Two 20 mm steel cheeks stand 160 mm apart on top of a manipulator's column and hold the boom's pins between them. Above the pins their free tops need tying, so that a sideways push on one is shared by both. Three ties do this, 78 mm apart in a row, 25 mm below the cheeks' top edge. Each cheek has 11 mm holes there, countersunk outside for M10 screws 35 mm long. Allow 9 kN of side force in all, either way. The boom stays below the ties. With three per machine, the year's need is 120 pieces.

Length is the size that matters, because it sets the gap between the cheeks: 160 mm, with both ends faced square. I turn the tie from 30 mm S235 bar and zinc it.

Each end has an M10 thread 18 mm deep. The 35 mm screw passes 20 mm of cheek and leaves 15 mm in the thread, so it never bottoms. A third of the load is 3 kN, which puts about 52 MPa on the screw's 58 mm² stress area.

The bar could be thinner for strength. At 30 mm it gives a broad shoulder round the 11 mm hole, 28 mm across inside the 1 mm chamfer, which keeps the cheek square to the tie.

The part in CadQuery (millimetres):

```python
"""Head spacer."""

import cadquery as cq

CHEEK_GAP = 160
SPACER_D = 30
PITCH = {5: 0.8, 6: 1, 8: 1.25, 10: 1.5, 12: 1.75, 16: 2, 27: 2}


def tapped_hole(d, depth, pitch=None):
    """A blind thread, with the tap drill's hole three pitches deeper."""
    pitch = pitch or PITCH[d]
    core, floor = (d - pitch) / 2, -depth - 3 * pitch
    points = [(0, 0), (d / 2, 0), (d / 2, -depth), (core, -depth), (core, floor), (0, floor - 0.6 * core)]
    return cq.Workplane("XZ").polyline(points).close().revolve(360, (0, 0), (0, 1))


d = SPACER_D
length = CHEEK_GAP
thread = 10
depth = 18

hole = tapped_hole(thread, depth).translate((0, 0, length / 2))

result = (
    cq.Workplane("XY")
    .circle(d / 2)
    .extrude(length / 2, both=True)
    .edges("%CIRCLE and (>Z or <Z)")
    .chamfer(1)
    .cut(hole)
    .cut(hole.mirror("XY"))
)
```
